- Axle for a small belt idler under a rotating wafer chuck. The idler pulls on the chuck's toothed hub from the side opposite the motor.
- All heights are from the top of an aluminium nose, 16 mm thick, with a reamed through hole of 4.95 mm.
- A loose spacer, 10.95 mm high with a 5.1 mm bore, stands on the nose. On it runs the idler: 16 mm high, bushed bore 5.00 mm. It must turn freely and not climb off.
- Spacer and idler are put in place first; the axle follows from above.
- The chuck passes over the idler and comes down to 29 mm.
- Belt: its middle runs at 22.5 mm. Peak torque at the hub is 0.4 N m on a radius of 25.5 mm, or 16 N; count both runs, 32 N.
- The idler rocks 32° each way, in a clean room where loose oil is unwelcome.
- One per machine, 60 machines a year.

The axle must hold tight in the nose, run free in the idler and keep the idler down, with little height above it.

One diameter does the first two jobs. At 4.97 mm it is 0.02 mm larger than the nose's hole and 0.03 mm smaller than the idler's bore. A plain shank also passes through idler and spacer from above, and needs no thread or clip. It goes 8 mm into the nose, and its tip is tapered to start the press.

The head is 8 mm across, 1.5 mm wider than the bore on each side. Its underside is at 27.1 mm. Spacer and idler end at 26.95 mm, so the idler keeps 0.15 mm of end float. Nothing in the through hole stops the axle at that depth, and pressed fully home it would clamp the idler. So it is pressed down onto a slotted 0.15 mm shim, laid round the shank between idler and head, which is then drawn out. The head is only 1.2 mm thick: its top is at 28.3 mm, and the lowered chuck clears it by 0.7 mm.

Bending is greatest at the nose: 32 N x 22.5 mm / 12 mm³ = 60 MPa, well within stainless 303. That steel turns cleanly and does not rust without oil. Shank and head are turned in one clamping.

CAD program (OpenSCAD, mm):

```openscad
// Idler pin.

$fn = 96;

PIN_5_SEAT = 4.95;
BOSS_TOP = 68;
NOSE_TOP = 65;
HUB_H = 24;
NOSE_PIN = PIN_5_SEAT + 0.02;

top = BOSS_TOP + HUB_H - NOSE_TOP + 0.1;

module idler_pin() {
    rotate_extrude()
        polygon([
            [0, -8],
            [2.2, -8],
            [NOSE_PIN / 2, -7.4],
            [NOSE_PIN / 2, top],
            [4, top],
            [4, top + 1.2],
            [0, top + 1.2]
        ]);
}

idler_pin();
```
